A toy puppy wags its tail when its head nods. The tail pivots between the two body shells, and a link pulls it. Positions are from the pivot's centre, on the toy's middle plane, with the tail up.

- Bearings: round holes of 3.05 mm in both shells. The left one begins 3.15 mm from the middle, the right one 4.6 mm.
- Link: its eye, 3.8 mm across with a 1.8 mm hole, runs on the right between 3.2 and 4.4 mm from the middle. Its centre is 1.6 mm behind the pivot and 3.9 mm below.
- The body's slot is 6.6 mm wide, and the pocket round the pivot 11 mm across.
- Swing: 57° in use; the slot's ends stop it after 62°.
- The tail may reach 35 mm from the pivot.
- Knock: 10 N sideways at the tip. The link never pulls with more than about 2 N.
- 200,000 pieces a year, in one colour.

I make tail, hub, pivots and crank pin as one PVC moulding, parted along its middle, so the swing needs no separate pins.

The hub is 10.6 mm across and 6 mm wide, which leaves 0.3 mm a side in the slot. Knobs of 2.8 mm reach 6 mm to each side. On the right a 4.2 mm collar fills the space beside the link's eye and carries the hub up to its bearing; it clears the eye by 0.2 mm. The 1.6 mm crank pin stands on the hub's face and passes through the eye.

The plume curves up and back, reaches about 28 mm and thins toward its tip. Near the root it is roughly 8 by 5.8 mm, so 10 N at the tip gives about 9 MPa.

Three 1.8 mm holes through the front of the hub take out thick plastic that would otherwise sink.

The model, in build123d:

```python
"""Tail."""

from collections import namedtuple
from functools import cache
from math import cos, degrees, pi, radians, sin, sqrt, tan
from build123d import *

Row = namedtuple("Row", "y0 z0 y1 z1 thick full keel toes x0 x1 egg fold", defaults=(2, 0, 0, 0, 0, 0, 0))
DRAFT = 1
PLAY = 0.1
LEAD = 0.3
SKIRT = 1  # half bodies begin this far behind their parting, which gives the rim its draft
TOE_GROOVES = (122, 152)
TAIL = [Row(-1.2, 3.6, 3.1, -2.5, 2.9), Row(1.6, 6.2, 7, -0.5, 2.9), Row(5.1, 9.4, 12, 3.4, 2.9), Row(7.6, 12.9, 16, 9.2, 2.9),
        Row(9.2, 16.4, 17, 15.7, 2.8), Row(9.7, 20, 15.8, 21, 2.4), Row(9.4, 23.4, 14, 24.7, 2), Row(8.8, 25.8, 12.4, 27, 1.7)]
TAIL_ENDS = ((1, 1, 1), (2.2, 0, 0))
TAIL_HUB_R = 5.3
TAIL_W = 6
KNOB_D = 2.8
KNOB_X = 6
KNOB_COLLAR_D = 4.2
TAIL_CORE_D, TAIL_CORE_R, TAIL_CORE_ANGLES = 1.8, 3.4, (125, 180, 235)
TAIL_CRANK = (1.6, -3.9)
LINK_PIN_D = 1.6
LINK_T = 1.2
LINK_REAR_X = 3.2
X = Vector(1, 0, 0)
Z = Vector(0, 0, 1)


def polar(r, angle, about=(0, 0)):
    return about[0] + r * cos(radians(angle)), about[1] + r * sin(radians(angle))


def peg(at, way, d, length, draft=DRAFT):
    """A round boss or hole, d across at its start, that narrows by its draft."""
    plane, end = Plane(origin=at, z_dir=way), d / 2 - length * tan(radians(draft))
    return Solid.make_cone(d / 2, end, length, plane) if draft else Solid.make_cylinder(d / 2, length, plane)


def pin(at, way, d, length, draft=0):
    """A pin with a lead-in at its tip."""
    body = peg(at, way, d, length, draft)
    tip = max(body.edges().filter_by(GeomType.CIRCLE), key=lambda e: e.arc_center.dot(Vector(way)))
    return body.chamfer(LEAD, None, [tip])


def loft_rings(rings, closed=True):
    """A smooth solid through rings of points; open rings are shut by a line. The two end rings are laid flat."""
    wires = []
    for k, ring in enumerate(rings):
        if k in (0, len(rings) - 1):
            middle = sum(ring, Vector()) / len(ring)
            normal = sum(((a - middle).cross(b - middle) for a, b in zip(ring, ring[1:] + ring[:1])), Vector()).normalized()
            ring = [p - normal * (p - middle).dot(normal) for p in ring]
        curve = Edge.make_spline(ring, periodic=closed, parameters=list(range(len(ring) + closed)), tol=1e-7)
        wires.append(Wire([curve] if closed else [curve, Edge.make_line(ring[-1], ring[0])]))
    return Solid.make_loft(wires)


def fair(rows, u, degree=3):
    """The row at u (0 to 1) on the B-spline that has these rows as its control points."""
    spans = len(rows) - degree
    k = min(int(u * spans), spans - 1)
    knot = lambda i: min(max(i - degree, 0), spans) / spans
    points = [list(r) for r in rows[k:k + degree + 1]]
    for level in range(1, degree + 1):
        for j in range(degree, level - 1, -1):
            t = (u - knot(j + k)) / (knot(j + k + 1 + degree - level) - knot(j + k))
            points[j] = [a + (b - a) * t for a, b in zip(points[j - 1], points[j])]
    return Row(*points[-1])


def flow(rows, ends, half=False, inset=0, degree=3, camber=0, rake=0, stations=30, count=24):
    """A loft through the faired rows. ends: (depth, share of width left, share of thickness left) rounds each end.
    half: only the +x side; inset: the wall's inside; camber: more swell outward than inward; rake: draft for a flat first end."""
    middle = lambda r: Vector(r.x0 + r.x1, r.y0 + r.y1, r.z0 + r.z1) / 2

    @cache
    def section(u):
        row, wide, thick = fair(rows, u, degree), 1, 1
        for end, (depth, width_left, thick_left) in zip((rows[0], rows[-1]), ends):
            arc = sqrt(1 - max(1 - (middle(row) - middle(end)).length / depth, 0) ** 2)
            wide, thick = wide * (width_left + (1 - width_left) * arc), thick * (thick_left + (1 - thick_left) * arc)
        return row, middle(row), Vector(row.x1 - row.x0, row.y1 - row.y0, row.z1 - row.z0) * wide / 2, (row.thick + half * SKIRT) * thick

    def spot(u, a):
        row, centre, across, thick = section(u)
        full = row.full + row.keel * sin(a / 2) ** 4
        r = (abs(cos(a)) ** full + abs(sin(a)) ** full) ** (-1 / full)
        r *= 1 - row.toes * sum(2 ** -(((degrees(a) - groove) / 7) ** 2) for groove in TOE_GROOVES)
        c, s = r * cos(a), r * sin(a)
        swell = thick * (s * (1 - row.egg * c) + camber * s * s - row.fold * max(s, 0) ** 6)
        return centre + across * c * (1 - 0.03 * half * s) + X * (swell - half * SKIRT) + Z * swell * rake

    def normal(u, a):
        return (spot(u, a + 0.05) - spot(u, a - 0.05)).cross(spot(u + 2e-5, a) - spot(u - 2e-5, a)).normalized()

    inward = -inset if normal(0.5, pi / 2).X > 0 else inset
    along = [(1 - cos(pi * (k + 0.4) / (stations - 0.2))) / 2 for k in range(stations)]
    around = [pi * k / count for k in range(count + 1)] if half else [2 * pi * k / count - pi / 2 for k in range(count)]
    return loft_rings([[spot(u, a) + normal(u, a) * inward if inset else spot(u, a) for a in around] for u in along], closed=not half)


with BuildPart() as part:
    add(flow(TAIL, TAIL_ENDS, stations=20, count=16))
    with BuildSketch(Plane.YZ):
        Circle(TAIL_HUB_R)
        with Locations(*(polar(TAIL_CORE_R, angle) for angle in TAIL_CORE_ANGLES)):
            Circle(TAIL_CORE_D / 2, mode=Mode.SUBTRACT)
    extrude(amount=TAIL_W / 2, both=True)
    add([pin((0, 0, 0), way, KNOB_D, KNOB_X) for way in (X, -X)])
    add([peg((0, 0, 0), -X, KNOB_COLLAR_D, LINK_REAR_X + LINK_T + PLAY / 2, 0), pin((0, *TAIL_CRANK), -X, LINK_PIN_D, LINK_REAR_X + LINK_T + 0.4)])

result = part.part
```
